- Carries all of a 65 mm indoor quadcopter and rings its four rotors. Datum: craft centre at floor level, x aft, z up.
- Motors: 7 mm cans, 16 mm long, upright at (±23, ±23), top faces at z 17.2. Users change them without glue.
- Propellers: 31 mm, tips between z 19.6 and 21.1.
- Flight board: four grommets, 2.7 mm bore, held between z 18.2 and 20.8, on both axes 18.4 mm from centre. Screws of 1.4 x 4 mm enter there from above. With the cell out, a micro USB plug reaches the board's underside from below, at x -1.1, y 0.
- Cell: 10.7 to 11.4 mm wide, 6 to 6.8 thick, top at z 11, nose at x -24.5. It slides in from the tail by hand and must not rattle.
- Lamp board: 8.6 x 5 x 1 mm, upright from z 16.5, front face at x 22.4, shining aft.
- Canopy rim at z 21.6. Its two seats, 0.7 mm thick, lie on the side posts at z 20.8, under the screws there.
- Falls: 31 N shared by four motors; 10 N from the cell.
- 30,000 a year.

Falls decide the material: PP bends before it breaks, is light and lets the lamp shine through a 1.2 mm tail panel. At this volume I mould one piece with a straight pull.

The ducts have 0.9 mm walls and a 32.4 mm bore that flares at the top. Three spokes, 2.6 x 1.3 mm, carry each socket. A flat landing, shared evenly, gives 31 / 12 = 2.6 N a spoke and about 20 MPa at the duct, under PP's 30. They deepen toward the socket.

Each socket grips its can 0.1 mm tight at the foot and up to 0.2 mm in a collar that springs oval.

The cell's room is 11.8 x 7 mm. Two tongues stand up to z 5.35, so even a 6 mm cell, with its underside at z 5, bends them by 0.35 mm. Ramps lead the cell in to a stop.

Posts have a 4 mm shoulder, a 2.8 mm spigot for the grommet and a 1.1 mm pilot hole, 4.5 mm deep.

The part in CadQuery (millimetres):

```python
"""Frame."""

import math
import cadquery as cq

DRAFT = math.tan(math.radians(1))
SHUT_OFF = math.tan(math.radians(3.2))  # faces along which the mould's halves meet
ARM = 23  # each shaft from both centre lines: 65 across the diagonal
ROTORS = {
    "front left": ((-ARM, -ARM), 45, -1, -25),
    "front right": ((-ARM, ARM), -45, 1, 26),
    "rear right": ((ARM, ARM), -135, -1, 55),
    "rear left": ((ARM, -ARM), 135, 1, 2),
}
MOTOR_D = 7
WALL = 0.9
DUCT_Z, DUCT_TOP = 15.6, 21.5
BORE_R, LIP_R = 16.2, 18.3
FLARE_Z, MOUTH_R, LIP_Z, LIP_ROUND = 18.6, 17.5, 20.9, 0.4
SPOKE_W, SPOKE_T, SPOKE_BLEND = 2.6, 1.3, 0.8
KNEE_OUT, KNEE_DOWN = 0.8, 3
HAUNCH_T, HAUNCH_TO = 0.9, 13  # deepens each spoke toward its root, for a hard landing
BRIDGE_AT, BRIDGE_R, BRIDGE_W, BRIDGE_T = 27.7, 10.8, 1.4, 1.3
FOOT_T, FOOT_W, FOOT_ROUND = 1.2, 3, 1.6
LEG_FROM, LEG_FLARE = 2.4, 1  # the legs widen outward
SOCKET_D = 9.1
LEG_GRIP, COLLAR_GRIP = MOTOR_D - 0.1, MOTOR_D - 0.2  # on the 7 mm can, at the tight end of each seat
COLLAR_Z, SOCKET_TOP = 10.3, DUCT_Z + SPOKE_T
POST_AT = 18.4
POST_D, POST_SHOULDER = 4, 18.2
SPIGOT_D, POST_TOP = 2.8, 20.8
PILOT_D, PILOT_DEPTH = 1.1, 4.5
RIB_T, GUSSET_T = 0.9, 1.2
CELL_T = 6.3
CELL_Z = 4.7
CELL_L, CAP_X = 52, 27.5  # from the rear face of its cap
ROOF_Z = CELL_Z + CELL_T  # two tongues press the cell up against four ledges and two keels
ROOM_W, ROOM_H = 11.8, 7
FLOOR_Z = ROOF_Z - ROOM_H
STRAP_AT, STRAP_W, STRAP_T, LEG_T = 13.9, 3.2, 1.3, 1.2
MOUTH = 0.7  # lead-in
BRACKET_H = 1.4  # each leg runs full width into its duct
TONGUE_TIP, TONGUE_CREST, TONGUE_W = 5.6, 7.8, (3.6, 5.2, 9)  # width at the tip, the waist and the root; the USB plug passes between the tips
CELL_SQUEEZE = 0.7  # the tongues are drawn free: the cell bends them down by this much, less 0.05 for the rounded crest
LEDGE_L, LEDGE_H, LEDGE_GAP, LEDGE_RAMP = 4.4, 2, 6.4, (2.6, 1.6)
KEEL_T, KEEL_FLAT = 1.2, (17.4, 19.6)
STOP_W, STOP_T, STOP_Z = 4, 1.5, 8.3
LEG_X = [STRAP_AT + s * (STRAP_W / 2 + SHUT_OFF * (DUCT_Z - FLOOR_Z)) for s in (-1, 1)]  # a leg's edges and inner face at its top
LEG_Y = ROOM_W / 2 + DRAFT * (DUCT_Z - FLOOR_Z)
GATE_AT, GATE_PAD_D = (14.5, -7), 1.5  # under the canopy
PANEL_X, PANEL_W, PANEL_Z, PANEL_T = 25.8, 10.6, 12.7, 1.2
WING_END, WING_Z = (31.5, 8.5), 14.2
GUIDE_X, GUIDE_Y = 21.5, 3.3
LAMP_X, LAMP_Z = 22.4, DUCT_Z + WALL
LAMP_W = 8.6
LAMP_T = 1
LAMP_PLAY = 0.12
SCREW_D = 1.4


def block(x0, x1, y0, y1, z0, z1, lean_x=0.0, lean_y=0.0):
    """A block with these sides at z0; they lean outward by lean_x and lean_y on the way to z1."""
    rise = abs(z1 - z0)
    return (
        cq.Workplane("XY", origin=((x0 + x1) / 2, (y0 + y1) / 2, z0))
        .rect(x1 - x0, y1 - y0)
        .workplane(offset=z1 - z0)
        .rect(x1 - x0 + 2 * lean_x * rise, y1 - y0 + 2 * lean_y * rise)
        .loft(ruled=True)
    )


def cone(r0, r1, z0, z1):
    """A cone about the z axis, with radius r0 at z0 and r1 at z1."""
    return cq.Workplane(obj=cq.Solid.makeCone(r0, r1, z1 - z0, cq.Vector(0, 0, z0)))


def slab(points, width):
    """An outline in x and z, extruded to this width across the centre line."""
    return cq.Workplane("XZ", origin=(0, width / 2, 0)).polyline(points).close().extrude(width)


def rotor_places():
    """Each rotor's axis, with x toward the middle of the craft."""
    return [cq.Location((*at, 0), (0, 0, inward)) for at, inward, _, _ in ROTORS.values()]


def lip_shadow():
    """What lies under a duct's lip: ribs that enter it rise to the lip, so that the mould draws straight."""
    return cone(LIP_R + SHUT_OFF * (LIP_Z - DUCT_Z), LIP_R, DUCT_Z, LIP_Z)


def duct_air():
    """The air inside a duct: a straight throat and a bell mouth."""
    throat = BORE_R + DRAFT * (FLARE_Z - DUCT_Z)
    return (
        cq.Workplane("XZ")
        .moveTo(MOUTH_R, DUCT_TOP)
        .lineTo(0, DUCT_TOP)
        .lineTo(0, DUCT_Z)
        .lineTo(BORE_R, DUCT_Z)
        .lineTo(throat, FLARE_Z)
        .tangentArcPoint((MOUTH_R, DUCT_TOP), relative=False)
        .close()
        .revolve(360, (0, 0, 0), (0, 1, 0))
    )


def duct_body():
    """A duct's outside, still solid."""
    waist = BORE_R + WALL + DRAFT * (FLARE_Z - DUCT_Z)
    return (
        cq.Workplane("XZ")
        .moveTo(LIP_R, LIP_Z)
        .lineTo(LIP_R, DUCT_TOP)
        .lineTo(0, DUCT_TOP)
        .lineTo(0, DUCT_Z)
        .lineTo(BORE_R + WALL, DUCT_Z)
        .lineTo(waist, FLARE_Z)
        .tangentArcPoint((LIP_R, LIP_Z), relative=False)
        .close()
        .revolve(360, (0, 0, 0), (0, 1, 0))
        .edges(">Z")
        .fillet(LIP_ROUND)
    )


def socket_outline():
    """Collar, and under it the band from which the foot and the two legs are left; the legs' edges are square to the bore."""

    def band(z):
        half = FOOT_W / 2 + SHUT_OFF * z
        side = [(half + LEG_FLARE, -SOCKET_D / 2 - 0.5), (half, -LEG_FROM), (half, LEG_FROM), (half + LEG_FLARE, SOCKET_D / 2 + 0.5)]
        return side + [(-x, -y) for x, y in side]

    return (
        cq.Workplane("XY")
        .polyline(band(0))
        .close()
        .workplane(offset=COLLAR_Z)
        .polyline(band(COLLAR_Z))
        .close()
        .loft(ruled=True)
        .union(block(-SOCKET_D, SOCKET_D, -SOCKET_D, SOCKET_D, COLLAR_Z, SOCKET_TOP))
    )


def socket_bore():
    """Two drafted seats: the can is tight between the legs at the foot, and between two raised lands of the collar, which springs oval."""
    legs, grip, depth, collar = LEG_GRIP / 2, COLLAR_GRIP / 2, SOCKET_TOP - FOOT_T, SOCKET_TOP - COLLAR_Z
    return (
        cone(legs, legs + DRAFT * depth, FOOT_T, SOCKET_TOP)
        .intersect(block(-FOOT_W / 2 - 0.5, FOOT_W / 2 + 0.5, -SOCKET_D, SOCKET_D, 0, SOCKET_TOP, lean_x=SHUT_OFF / 2))
        .union(cone(grip, grip + DRAFT * collar, COLLAR_Z, SOCKET_TOP))
        .union(cone(legs, legs + 0.3, SOCKET_TOP - 0.6, SOCKET_TOP))  # lead-in
    )


def motor_mount():
    """A socket on three spokes, one of them along x."""
    outer = SOCKET_D / 2
    mount = (
        cone(outer - DRAFT * DUCT_Z, outer, 0, DUCT_Z)
        .edges("<Z")
        .fillet(FOOT_ROUND)
        .union(cone(outer, outer - SHUT_OFF * SPOKE_T, DUCT_Z, SOCKET_TOP))
        .intersect(socket_outline())
    )

    # the knee and the haunch under its root
    spoke = slab(
        [(outer - 1, DUCT_Z - KNEE_DOWN), (outer - 0.4, DUCT_Z - KNEE_DOWN), (outer + KNEE_OUT, DUCT_Z - HAUNCH_T),
         (HAUNCH_TO, DUCT_Z), (outer - 1, DUCT_Z)],
        2 * SPOKE_W,
    ).intersect(block(0, BORE_R, -SPOKE_W / 2, SPOKE_W / 2, DUCT_Z, COLLAR_Z, lean_y=-SHUT_OFF))
    for angle in (0, 120, 240):
        mount = mount.union(spoke.rotate((0, 0, 0), (0, 0, 1), angle))

    # the spokes, blended into the socket and the duct
    windows = (
        cq.Sketch()
        .circle(BORE_R + 0.1)
        .circle(outer - 0.1, mode="s")
        .parray((BORE_R + 0.3) / 2, 0, 360, 3)
        .rect(BORE_R + 0.3, SPOKE_W, mode="s")
        .reset()
        .vertices()
        .fillet(SPOKE_BLEND)
    )
    wheel = cone(BORE_R + 0.5, BORE_R + 0.5 - SHUT_OFF * SPOKE_T, DUCT_Z, SOCKET_TOP).cut(
        cq.Workplane("XY", origin=(0, 0, DUCT_Z))
        .placeSketch(windows)
        .extrude(2 * SPOKE_T, taper=-math.degrees(math.atan(SHUT_OFF)))
    )
    return mount.union(wheel).cut(socket_bore())


def hoop_room(wall=0.0, floor=0.0):
    """The room over the rear strap; with wall and floor, the outside of the strap and its legs."""
    half_x, half_y = STRAP_W / 2 - SHUT_OFF * floor, ROOM_W / 2 + wall - DRAFT * floor
    return block(STRAP_AT - half_x, STRAP_AT + half_x, -half_y, half_y, FLOOR_Z - floor, DUCT_Z if wall else DUCT_TOP, SHUT_OFF, DRAFT)


def tongue_room(thick=0.0):
    """The room over the rear tongue, which rises from its strap to a crest and dips again; with thick, the tongue as well."""
    root, crest = STRAP_AT - STRAP_W / 2, CELL_Z + CELL_SQUEEZE
    bottom, height = FLOOR_Z - STRAP_T - 0.2, ROOM_H + STRAP_T + 0.2
    side = [(x, width / 2) for x, width in zip((TONGUE_TIP + 0.2, root - 1.8, root + 0.5), TONGUE_W)]
    outline = cq.Wire.makePolygon([cq.Vector(x, y, bottom) for x, y in [(x, -y) for x, y in side] + side[::-1]], close=True)
    top = outline.offset2D(SHUT_OFF * height, "intersection")[0].moved(cq.Location((0, 0, height)))
    line = [(TONGUE_TIP - 0.4, FLOOR_Z - 0.1), (TONGUE_CREST, crest + 0.1), (root, FLOOR_Z), (STRAP_AT, FLOOR_Z)]
    profile = (
        slab([(x, z - thick) for x, z in line] + [(STRAP_AT, DUCT_Z), (line[0][0], DUCT_Z)], 2 * ROOM_W)
        .edges(cq.selectors.NearestToPointSelector((TONGUE_CREST, 0, crest + 0.1 - thick)))
        .fillet(1.6)
    )
    return cq.Workplane(obj=cq.Solid.makeLoft([outline, top], True)).intersect(profile)


def ledges():
    """Four blocks on the rails, beside the tongues' crests."""
    return (
        block(TONGUE_TIP, TONGUE_TIP + LEDGE_L, LEDGE_GAP / 2, LEDGE_GAP / 2 + LEDGE_L, ROOF_Z, ROOF_Z + LEDGE_H, -DRAFT, -DRAFT)
        .mirror("YZ", union=True)
        .mirror("XZ", union=True)
    )


def ramp(x, z, run, rise, width):
    """The wedge that bevels a rear edge at x, z."""
    return slab([(x - run, z), (x, z), (x, z + rise)], width)


def cradle_room():
    """The room inside the cradle that is open from above."""
    half = ROOM_W / 2 + DRAFT * ROOM_H
    return (
        block(0, STRAP_AT, -half, half, ROOF_Z, DUCT_Z, lean_y=DRAFT)
        .union(hoop_room())
        .union(ramp(STRAP_AT + STRAP_W / 2, FLOOR_Z, MOUTH, -MOUTH, ROOM_W))
        .union(tongue_room())
        .mirror("YZ", union=True)
        .cut(ledges())
    )


def cradle():
    """Two straps with spring tongues between two rails. The cell slides in from the rear, under ramps, up to a stop at its nose."""
    half, wall, nose = ROOM_W / 2 + DRAFT * ROOM_H + LEG_T, KEEL_T - RIB_T / 2 - POST_AT, CAP_X - CELL_L
    part = (
        block(0, STRAP_AT, -half, half, ROOF_Z, DUCT_Z, lean_y=DRAFT)
        .union(hoop_room(LEG_T, STRAP_T))
        .union(tongue_room(STRAP_T))
        .mirror("YZ", union=True)
        # the rails run on to a wall under the nose post, which carries the front keel and the stop
        .union(block(wall - KEEL_T, -STRAP_AT, -half, half, ROOF_Z, DUCT_Z, lean_y=DRAFT))
        .cut(block(wall, 0.02 - LEG_X[1], -LEG_Y, LEG_Y, DUCT_Z, ROOF_Z, SHUT_OFF, DRAFT))
        .union(block(nose - 0.5, -POST_AT, -KEEL_T / 2, KEEL_T / 2, DUCT_Z, ROOF_Z, lean_y=-DRAFT))
        .union(block(nose - STOP_T, nose + 0.05, -STOP_W / 2, STOP_W / 2, DUCT_Z, STOP_Z, -DRAFT, -DRAFT))
        .cut(cradle_room())
    )
    for x in (TONGUE_TIP + LEDGE_L, -TONGUE_TIP):
        part = part.cut(ramp(x, ROOF_Z, *LEDGE_RAMP, 2 * (half - LEG_T)))
    part = part.cut(ramp(wall, ROOF_Z, MOUTH, MOUTH, 2 * LEG_Y))

    # the rear keel leads from the tail panel's edge down to the roof
    panel = PANEL_X - PANEL_T + 0.2
    keel = slab(
        [(KEEL_FLAT[0], ROOF_Z), (KEEL_FLAT[1], ROOF_Z), (panel, PANEL_Z + 0.1), (panel, DUCT_Z), (KEEL_FLAT[0] - 0.4, DUCT_Z)],
        2 * KEEL_T,
    ).intersect(block(0, PANEL_X, -KEEL_T / 2, KEEL_T / 2, DUCT_Z, ROOF_Z, lean_y=-DRAFT))
    return part.union(keel)


def frame_quarter():
    """The rear right duct with the ribs that tie it to the posts and the cradle."""
    reach = ARM - BORE_R + 1
    return (
        block(0, reach, POST_AT - GUSSET_T / 2, POST_AT + GUSSET_T / 2, DUCT_Z, LIP_Z, lean_y=DRAFT)
        .union(block(POST_AT - GUSSET_T / 2, POST_AT + GUSSET_T / 2, 0, reach, DUCT_Z, LIP_Z, lean_x=DRAFT))
        .union(block(LEG_X[0], LEG_X[1], LEG_Y, STRAP_AT, DUCT_Z, LIP_Z, DRAFT, -DRAFT))
        .intersect(lip_shadow().translate((ARM, ARM, 0)))
        .union(duct_body().translate((ARM, ARM, 0)))
        .union(block(0, reach, POST_AT - RIB_T / 2, POST_AT + RIB_T / 2, DUCT_Z, POST_SHOULDER, lean_y=-DRAFT))
        .union(block(POST_AT - RIB_T / 2, POST_AT + RIB_T / 2, 0, reach, DUCT_Z, POST_SHOULDER, lean_x=-DRAFT))
        .union(block(LEG_X[0], LEG_X[1], LEG_Y, STRAP_AT, DUCT_Z, DUCT_Z + BRACKET_H, -DRAFT, -DRAFT))
    )


def tail_half():
    """The right half of the tail: the panel's wing and the guide of the lamp board."""
    tail = (
        cq.Workplane("XY", origin=(0, 0, LIP_Z))
        .polyline([
            (GUIDE_X, LAMP_W / 2 + LAMP_PLAY), (PANEL_X - 0.4, LAMP_W / 2 + LAMP_PLAY), (PANEL_X - 0.4, PANEL_W / 2 - 0.2), WING_END,
            (WING_END[0], WING_END[1] + 1), (GUIDE_X, WING_END[1]),
        ])
        .close()
        .extrude(DUCT_Z - LIP_Z, taper=1)
    )
    root = cq.Vector(PANEL_X - 0.6, PANEL_W / 2 - 0.15, DUCT_Z)
    run = cq.Vector(WING_END[0], WING_END[1] + 0.15, DUCT_Z) - root
    inset = 0.04
    wing = (  # the wing dips to the panel
        cq.Workplane(cq.Plane(root, run, (0, 0, 1)))
        .rect(run.Length - 0.5, WALL, centered=False)
        .workplane(offset=WING_Z - DUCT_Z)
        .moveTo(inset, inset)
        .rect(0.6, WALL - 2 * inset, centered=False)
        .loft(ruled=True)
    )
    return (
        tail.union(wing)
        .union(block(GUIDE_X - 0.1, PANEL_X - 0.5, GUIDE_Y, ARM - LIP_R + 0.3, DUCT_Z, LIP_Z, -DRAFT, -DRAFT))
        .cut(block(LAMP_X - LAMP_PLAY, LAMP_X + LAMP_T + LAMP_PLAY, 0, LAMP_W / 2 + LAMP_PLAY, LAMP_Z, DUCT_TOP, DRAFT, DRAFT))
    )


def make_frame():
    # the front ducts' lips overhang the rails
    fill = block(-POST_AT, -STRAP_AT, 0, STRAP_AT, DUCT_Z, LIP_Z).intersect(lip_shadow().translate((-ARM, ARM, 0)))
    frame = (
        frame_quarter()
        .mirror("YZ", union=True)
        .union(tail_half())
        .union(fill)
        .mirror("XZ", union=True)
    )

    # tail panel, through which the lamp shines
    waist = PANEL_X - DRAFT * (DUCT_TOP - DUCT_Z)
    frame = frame.union(
        slab([(waist - PANEL_T, DUCT_Z), (waist, DUCT_Z), (PANEL_X, DUCT_TOP), (PANEL_X - PANEL_T, DUCT_TOP)], PANEL_W)
    ).union(block(waist - PANEL_T, waist, -PANEL_W / 2, PANEL_W / 2, DUCT_Z, PANEL_Z, -DRAFT, -SHUT_OFF))

    # bridges at the nose and both sides
    centre = BRIDGE_AT + BRIDGE_R
    bridges = (
        cq.Workplane("XY", origin=(0, 0, DUCT_TOP))
        .pushPoints([(0, centre), (-centre, 0), (0, -centre)])
        .circle(BRIDGE_R + BRIDGE_W / 2)
        .circle(BRIDGE_R - BRIDGE_W / 2)
        .extrude(-BRIDGE_T)
        .intersect(cq.Workplane("XY").rect(2 * (BRIDGE_AT + 4), 2 * (BRIDGE_AT + 4)).extrude(2 * DUCT_TOP))
    )
    frame = frame.union(bridges)

    air, mount = duct_air().val(), motor_mount().val()
    for place in rotor_places():
        frame = frame.cut(air.moved(place)).union(mount.moved(place))

    frame = frame.union(cradle())
    for angle in (0, 180):
        frame = frame.cut(hoop_room().rotate((0, 0, 0), (0, 0, 1), angle))
    gate_pad = cone(GATE_PAD_D / 2 + DRAFT * (DUCT_TOP - DUCT_Z), GATE_PAD_D / 2, DUCT_Z, DUCT_TOP)
    frame = frame.union(gate_pad.translate((*GATE_AT, 0)))

    # posts for the flight board and the canopy
    post = (
        cq.Workplane("XZ")
        .polyline([
            (0, DUCT_Z), (POST_D / 2 + 0.05, DUCT_Z), (POST_D / 2, POST_SHOULDER), (SPIGOT_D / 2, POST_SHOULDER),
            (SPIGOT_D / 2 - 0.03, POST_TOP - 0.3), (SPIGOT_D / 2 - 0.15, POST_TOP), (0, POST_TOP),
        ])
        .close()
        .revolve(360, (0, 0, 0), (0, 1, 0))
        .translate((POST_AT, 0, 0))
    )
    pilot = (
        cone(PILOT_D / 2 - 0.02, PILOT_D / 2 + 0.03, POST_TOP - PILOT_DEPTH, POST_TOP)
        .union(cone(PILOT_D / 2, SCREW_D / 2 + 0.05, POST_TOP - 0.3, POST_TOP))  # lead-in
        .translate((POST_AT, 0, 0))
    )
    for angle in (0, 90, 180, 270):
        frame = frame.union(post.rotate((0, 0, 0), (0, 0, 1), angle)).cut(pilot.rotate((0, 0, 0), (0, 0, 1), angle))
    return frame


result = make_frame()
```
